A 1:43 model tractor stands on this black display base, held by one screw from below. Sizes run from the middle of the underside, x lengthwise, in mm.

- The tractor's tyres stand on a level deck at z 12, within x −40 to 46 and y ±22.
- A round post, 4.6 across, stands at x 12.3 with its foot at z 13.8. A slot along x, 1.3 wide and 1.4 deep, crosses the foot. A moulding stub up to 0.5 proud may lie on the foot's y axis.
- The screw is 2.2 thick, its head 4.2 x 1.8. The head bears upward at z 12.3 and must stay out of sight.
- A clear cover, 140.5 x 75.6 inside with a 1.5 wall, stands level round the base and shifts 0.5 at most.
- Loads: 30 N down through a tyre; 144 N·mm of twist from the post.
- Dry rooms; 30,000 a year.

The base is a hollow moulding in black polystyrene, open below, with 2 mm walls. Ribs 1.2 mm thick, 0.6 of the wall so that they don't sink the deck, hang 6 mm below it. Four of them box in the post, where the twist arrives.

A ledge of 144 x 79 mm carries the cover's wall. Four nubs on the long sides bring the width to about 75.5 mm, which leaves the cover 0.05 mm a side. That is tight for a moulding and must be tested with the cover.

The post's socket rises 4 mm above the deck, with a 4.7 mm bore 2.2 mm deep. A key 1.2 mm wide and 1.3 mm high stands in the post's slot and takes the twist. Square to it, a groove 0.6 mm deep clears the moulding stub, whichever way round the post goes in. The floor is 1.5 mm thick, and 0.9 mm under the groove. The screw's head sits in a recess below it, 10.5 mm above the table.

Two 3.2 mm holes flank the socket.

The model, in FreeCAD:

```python
"""Base."""

import math

import FreeCAD as App
import Part
from FreeCAD import Vector

DRAFT = 1.5
RIB_DRAFT = 0.8
SNUG = 0.05
ROOM = 0.2
GATE_ROOM = 0.6
SCREW_HEAD_D = 4.2
CLEAR_D = 2.5
BASE_L, BASE_W, BASE_H, LEDGE_W, LEDGE_H, SKIRT_H, SKIRT_LEAN, BEVEL_W = 144, 79, 12, 2, 1.3, 5.3, 0.25, 8.7
NUB_X, NUB, POST_X, SPARE_PITCH, SPARE_D = 62, (0.6, 0.4, 4.9), 12.3, 19, 3.2
BASE_WALL, BASE_RIB_T, BASE_RIB_H = 2, 1.2, 6
BASE_RIBS_Y = (-4.5, 4.5)  # four ribs box the socket in
BASE_RIBS_X = (-40, -16, *(POST_X + y for y in BASE_RIBS_Y), 40)
POST_D, SOCKET_D, SOCKET_H = 4.6, 6.5, 4
SOCKET_DEPTH = 2.2
SOCKET_FLOOR = 1.5
SOCKET_ROOT_R = 0.6
KEY_W, KEY_H = 1.2, 1.3  # the socket's key stands in the slot of the post's foot
POST_Z = BASE_H + SOCKET_H - SOCKET_DEPTH


def base_form(inset=0):
    """The base above its ledge or, set in by the wall, the room under it."""
    wires = []
    for z, less in ((0, inset), (SKIRT_H - inset / 2, SKIRT_LEAN + inset), (BASE_H - inset, BEVEL_W + inset / 3)):
        x = BASE_L / 2 - LEDGE_W - less
        y = BASE_W / 2 - LEDGE_W - less
        wires.append(
            Part.makePolygon([Vector(-x, -y, z), Vector(x, -y, z), Vector(x, y, z), Vector(-x, y, z), Vector(-x, -y, z)])
        )
    form = Part.makeLoft(wires, True, True)
    if inset:
        form = form.makeFillet(inset / 2, [e for e in form.Edges if e.CenterOfMass.z > 0.01])
    return form


def rib(length):
    """A rib along Y, hung from the ceiling and thinner towards its tip."""
    top = BASE_H - BASE_WALL
    tip = top - BASE_RIB_H
    t = BASE_RIB_T / 2
    tip_t = t - BASE_RIB_H * math.tan(math.radians(RIB_DRAFT))
    y = -length / 2
    profile = Part.makePolygon(
        [Vector(-t, y, top), Vector(t, y, top), Vector(tip_t, y, tip), Vector(-tip_t, y, tip), Vector(-t, y, top)]
    )
    return Part.Face(profile).extrude(Vector(0, length, 0))


nub_y = (BASE_W - 2 * LEDGE_W - NUB[0]) / 2
nubs = [Part.makeCone(*NUB, Vector(x, y, 0)) for x in (-NUB_X, NUB_X) for y in (-nub_y, nub_y)]
base = Part.makeBox(BASE_L, BASE_W, LEDGE_H, Vector(-BASE_L / 2, -BASE_W / 2, 0))
base = base.fuse(base_form()).multiFuse(nubs).cut(base_form(BASE_WALL))

ribs = [rib(BASE_W).translated(Vector(x, 0, 0)) for x in BASE_RIBS_X]
for y in BASE_RIBS_Y:
    ribs.append(rib(BASE_L).rotated(Vector(0, 0, 0), Vector(0, 0, 1), 90).translated(Vector(0, y, 0)))
base = base.fuse(ribs[0].multiFuse(ribs[1:]).common(base_form(BASE_WALL / 2)))

socket_root = Vector(POST_X, 0, BASE_H)
socket = Part.makeCone(
    SOCKET_D / 2, SOCKET_D / 2 - SOCKET_H * math.tan(math.radians(RIB_DRAFT)), SOCKET_H, socket_root
)
base = base.fuse(socket).removeSplitter()
root_edge = min(base.Edges, key=lambda e: e.CenterOfMass.distanceToPoint(socket_root))
base = base.makeFillet(SOCKET_ROOT_R, [root_edge])

bore = Part.makeCylinder(POST_D / 2 + SNUG, SOCKET_DEPTH, Vector(POST_X, 0, POST_Z))
key_l = POST_D + 2 * ROOM
key = Part.makeBox(key_l, KEY_W, KEY_H, Vector(POST_X - key_l / 2, -KEY_W / 2, POST_Z))
screw_hole = Part.makeCylinder(CLEAR_D / 2, BASE_H + SOCKET_H, Vector(POST_X, 0, 0))
base = base.cut(bore).fuse(key).cut(screw_hole)

# relief for the post's gate, either way round
relief = Part.makeCylinder(POST_D / 2 + SNUG, GATE_ROOM, Vector(POST_X, 0, POST_Z - GATE_ROOM)).common(
    Part.makeBox(KEY_W, SOCKET_D, GATE_ROOM, Vector(POST_X - KEY_W / 2, -SOCKET_D / 2, POST_Z - GATE_ROOM))
)
# seat for the screw's head
seat_r = SCREW_HEAD_D / 2 + ROOM
seat = Part.makeCone(
    seat_r,
    seat_r + SOCKET_H * math.tan(math.radians(DRAFT)),
    SOCKET_H,
    Vector(POST_X, 0, POST_Z - SOCKET_FLOOR),
    Vector(0, 0, -1),
)
spare_holes = [
    Part.makeCylinder(SPARE_D / 2, BASE_H + SOCKET_H, Vector(POST_X + x, 0, 0))
    for x in (-SPARE_PITCH / 2, SPARE_PITCH / 2)
]

result = base.cut(relief).cut(seat).cut(spare_holes).removeSplitter()
Part.show(result)
```
